A heater head of 14 kg turns from side to side on this upright axle, its weight 293 mm out from the axis. Heights are from the middle of the turning knuckle, which is 56 mm high with a 20 mm bore. Friction washers, 44 mm across and 2 mm thick, lie on both its ends. Above, a fixed housing begins at 37 mm. It grips a 20 mm diameter up to 88 mm, mainly at its lower edge and 43 mm higher, and an 8 mm bolt crosses it at 62 mm. Below the lower washer come a 3 mm steel washer, a disc spring fitted at 1.1 mm and an M16 lock nut about 20 mm high. The spring presses the stack with 0.68 kN. Paint dust is about. Quantity: 2,000 a year.

Bending decides this part: 14 x 9.81 x 0.293 = 40 Nm just below the housing. I turn it from C45 steel and plate it with zinc. At 19.95 mm the journal sees about 51 MPa there. With the head swung aside, the 8.5 mm cross hole lies in the stretched side, and the stress at the hole is about 90 MPa: 17 Nm is left at that height, which makes 21 MPa in a plain 20 mm bar, and a hole this wide raises it about 4.3 times. C45 yields at about 300 MPa, so it holds.

A collar, 44 mm across and 7 mm thick, fills the space between the upper washer and the housing. It covers the whole friction washer, which the spring presses against it.

The journal stops 1 mm short of the lower washer's outer face. The steel washer therefore presses on the friction stack and never on the axle's shoulder. The M16 thread runs down to 58 mm, which leaves about 4 mm beyond the lock nut. Both ends have 1.2 mm chamfers.

The part in OpenSCAD (millimetres):

```openscad
// Swivel axle.

$fn = 96;

PIN_PLAY = 0.05;
AXLE_D = 20;
AXLE_THREAD = 16;
AXLE_STUD = 28;
AXLE_TOP = 88;
AXLE_BOLT_Z = 62;
COLLAR_D = 44;
COLLAR_T = 7;
WASHER_T = 2;
AXLE_CHAMFER = 1.2;
KNUCKLE_H = 56;

module bolt_hole() {
    translate([0, 0, AXLE_BOLT_Z])
        rotate([90, 0, 0])
            cylinder(h = 2 * AXLE_D, d = 8.5, center = true);
}

module swivel_axle() {
    collar = KNUCKLE_H / 2 + WASHER_T;
    bottom = -collar - AXLE_STUD;
    thread_r = AXLE_THREAD / 2;
    pin_r = (AXLE_D - PIN_PLAY) / 2;
    axle_r = AXLE_D / 2;

    difference() {
        rotate_extrude()
            polygon([
                [0, bottom],
                [thread_r - AXLE_CHAMFER, bottom],
                [thread_r, bottom + AXLE_CHAMFER],
                [thread_r, 1 - collar],
                [pin_r, 1 - collar],
                [pin_r, collar],
                [COLLAR_D / 2, collar],
                [COLLAR_D / 2, collar + COLLAR_T],
                [axle_r, collar + COLLAR_T],
                [axle_r, AXLE_TOP - AXLE_CHAMFER],
                [axle_r - AXLE_CHAMFER, AXLE_TOP],
                [0, AXLE_TOP]
            ]);
        bolt_hole();
    }
}

swivel_axle();
```
